On the end of a ball screw, a locknut has to clamp the inner rings of two thrust bearings. It cannot press on them directly: it is 19 mm across and would rub the seal, and its thread starts 1 mm beyond the bearing. Design what goes between.

- Shaft: 10 mm, with an M10 x 1 thread from 1 mm beyond the bearing's face.
- Inner ring: 15 mm outside, 10 mm bore, edges broken by 0.3 mm.
- The locknut's face may stand 2 to 3 mm from the bearing.
- The bore around all this is 22 mm.
- Axial load: 686 N of thrust, besides the nut's clamping force.
- Any tilt of the faces bends the shaft, so the two must be parallel.
- 500 pieces a year, turning with the shaft at up to 3,600 rev/min.

A plain ring will do, and its faces are what count. It is turned from C45 bar, bored and parted off, then ground so both faces are parallel, and blackened against rust. Steel suits it because the nut's clamping force passes through a small area and must not settle.

The outside is 14.5 mm, just inside the 15 mm inner ring, so it touches neither the seal nor anything else that stands still. The bore of 10.05 mm slides over the shaft with little room to sit off centre. A length of 2.5 mm carries the nut 1.5 mm past the start of the thread, so it tightens on the ring and not on the thread's end.

All four edges have 0.3 mm chamfers. The faces left between them, 13.9 mm outside and 10.65 mm inside, have 63 mm², so thrust adds 686 / 63 = 11 MPa.

CAD program (OpenSCAD, mm):

```openscad
// Bearing spacer. Between the locknut and the inner rings

$fn = 96;

RING_EDGE = 0.3;
SPACER_D = 14.5;
SPACER_L = 2.5;
SPACER_BORE = 10.05;

module spacer() {
    rotate_extrude()
        polygon([
            [SPACER_BORE / 2 + RING_EDGE, 0],
            [SPACER_D / 2 - RING_EDGE, 0],
            [SPACER_D / 2, RING_EDGE],
            [SPACER_D / 2, SPACER_L - RING_EDGE],
            [SPACER_D / 2 - RING_EDGE, SPACER_L],
            [SPACER_BORE / 2 + RING_EDGE, SPACER_L],
            [SPACER_BORE / 2, SPACER_L - RING_EDGE],
            [SPACER_BORE / 2, RING_EDGE]
        ]);
}

spacer();
```
